We need a closure for the underside of a robot arm's cast base. It keeps workshop dust out of the room where motor leads and slack cables lie, and keeps those cables off the plate below.

Take the foot's underside as datum. The base has a round recess there, 236 mm across and 8 mm deep. Above it the opening narrows to 232 mm. Four cast lugs, 18 mm across, reach into that opening, level with the recess face. Each has an M4 thread in its middle, on a 218 mm circle, at 45° to the base's sides. The base stands on a flat plate, so nothing may project below the datum, screw heads included. An M4 cap head is 4 mm high.

The part carries only its own weight and a few cables. 300 a year.

Nothing loads this part, so a flat disc does the job. I cut it by laser from 3 mm aluminium 5052 sheet, outline and holes in one pass, with no bending or machining.

The disc is 235 mm across. That leaves 0.5 mm all round in the 236 mm recess and still covers the 232 mm opening by 1.5 mm at the edge.

Thickness follows from the recess: 3 mm of sheet and a 4 mm screw head take 7 of the 8 mm, so the heads stay 1 mm clear of the plate. A 4 mm sheet would leave nothing.

Four 4.5 mm holes on the 218 mm circle take the M4 screws. Neighbouring screws are 154 mm apart, a span that 3 mm sheet bridges flat without a folded rim.

CAD program (CadQuery, mm):

```python
"""Base floor. z = 0 is the side that lies on the recess face, 8 mm above the foot's underside; z points down."""

import math
import cadquery as cq

CLEAR = {3: 3.4, 4: 4.5, 5: 5.5, 6: 6.6, 12: 13.5}


def ring(d, n, start=0, centre=(0, 0)):
    """n points on a circle."""
    return [polar(d / 2, start + 360 * k / n, centre) for k in range(n)]


def polar(r, angle, centre=(0, 0)):
    return (centre[0] + r * math.cos(math.radians(angle)), centre[1] + r * math.sin(math.radians(angle)))


FLOOR_T = 3
FLOOR_D = 236
FLOOR_SCREWS = ring(218, 4, 45)

floor = (
    cq.Workplane("XY")
    .circle(FLOOR_D / 2 - 0.5)
    .pushPoints(FLOOR_SCREWS)
    .circle(CLEAR[4] / 2)
    .extrude(FLOOR_T)
)

result = floor
```
